Behind the upright back wall of a robot's white body sits the power board with its fuses. A technician needs to get at it with one hand tool; the rest of the time the opening is shut by this part.

From the middle of the opening, in mm:
- The opening is 232 wide and 142 high.
- Round it, the 3 mm wall has a recess 255 x 175, 1.5 deep, with corners of radius 8.5.
- M4-threaded pillars end against the inside of the wall at (±118, ±79); the wall has holes there.

It carries no load but its own weight and the pull of its fixings. It must suit the shell in colour, and be of flame class V-0. Room service, indoors. 200 are needed each year.

A flat cover in a ready recess needs no forming. The lid is routed from 2 mm sheet of white V-0 ABS, which suits the shell in colour and meets the flame class. It must not be laser-cut: that melts the edge of ABS and gives off poisonous fumes.

At 254 x 174 mm with 8 mm corners it has 0.5 mm of play all round in the recess, enough for the scatter of a routed edge. It laps 11 mm over the opening at the sides and 16 mm at top and bottom. The four 4.5 mm holes lie in that wider lap, so each screw clamps lid and wall together on the end of its pillar and does not bend the lid over the hole.

Being 2 mm thick in a 1.5 mm recess, it stands 0.5 mm proud, which gives a fingernail an edge to lift it by. Four M4 screws and one hexagon key open it.

CAD program (FreeCAD, mm):

```python
"""Service lid."""

import FreeCAD as App
import Part
from FreeCAD import Vector

LID = (254, 174, 2)
LID_PITCH = (236, 158)
CLEAR = {3: 3.4, 4: 4.5, 5: 5.5, 6: 6.6}
SIDES = (-1, 1)


def four(x, y):
    return [(i * x, j * y) for j in SIDES for i in SIDES]


LID_HOLES = four(LID_PITCH[0] / 2, LID_PITCH[1] / 2)


def holes(points, d, depth):
    return [Part.makeCylinder(d / 2, depth, Vector(x, y, 0)) for x, y in points]


def lid_blank():
    blank = Part.makeBox(*LID, Vector(-LID[0] / 2, -LID[1] / 2, 0))
    corners = [
        e for e in blank.Edges
        if abs(e.BoundBox.ZLength - LID[2]) < 1e-3
    ]
    return blank.makeFillet(8, corners)


lid = lid_blank().cut(holes(LID_HOLES, CLEAR[4], LID[2]))

result = lid.Solids[0]
Part.show(result)
```
